Keep a pair of ball bearings tight in their housing, on a screw that drives one jaw of a gripper.

Datum: the housing's face, on the screw's axis.
- The bearings sit in a 28 mm bore, and their outer rings end 2 mm below the face. Only the ring's rim, from 23 to 28 mm across, may be touched.
- The housing has four M4 threads, 9 mm to either side of the axis and 17 mm above and below it.
- A 16 mm spacer turns with the screw and passes through the part. A 22 mm nut follows, 6 mm from the face.
- Room: the walls beside it are 25 mm from the axis and the floor is 26 mm away. A pulley turns 16 mm from the face.
- Thrust: up to 4,800 N against the part, when the jaw is driven into its outer stop.

Forty are needed each year.

This is a round piece with a short nose, turned from free-cutting steel bar and then drilled with four 4.5 mm holes.

The nose has to press the rings before the flange reaches the housing, or the bearings stay loose. It is 2.4 mm long against the 2 mm recess, which leaves a gap of 0.4 mm under the flange. At 27.94 mm across it slips into the 28 mm bore. The 23 mm hole keeps the cap off the inner rings and clears both the spacer and the nut.

The flange is 47 mm across. That leaves 2 mm of metal outside the screw holes and 1.5 mm to the walls at either side. It is 5 mm thick. At full thrust each M4 screw's share is 4,800 / 4 = 1,200 N.

The part in CadQuery (millimetres):

```python
"""Bearing cap. z = 0 is the flange's underside, 0.4 mm outside the housing's face; the nose points down, into the bore."""

import cadquery as cq

BEARING_W = 8
FIXED_OD = 28
SEAT_DEPTH = 18
SEAT_BORE = 23
CAP_D = 47
CAP_T = 5
CAP_GAP = 0.4  # the nose clamps the outer rings before the flange meets the housing
CAP_NOSE_D = FIXED_OD - 0.06
CAP_NOSE = SEAT_DEPTH - 2 * BEARING_W + CAP_GAP

nose, r = CAP_NOSE, CAP_NOSE_D / 2
part = (
    cq.Workplane("XZ")
    .polyline([
        (SEAT_BORE / 2, -nose),
        (r - 0.5, -nose),
        (r, 0.5 - nose),
        (r, 0),
        (CAP_D / 2, 0),
        (CAP_D / 2, CAP_T - 0.5),
        (CAP_D / 2 - 0.5, CAP_T),
        (SEAT_BORE / 2, CAP_T),
    ])
    .close()
    .revolve(360, (0, 0), (0, 1))
    .faces(">Z")
    .workplane(origin=(0, 0, CAP_T))
    .rarray(2 * 9, 2 * 17, 2, 2)
    .hole(4.5)
)

result = part
```
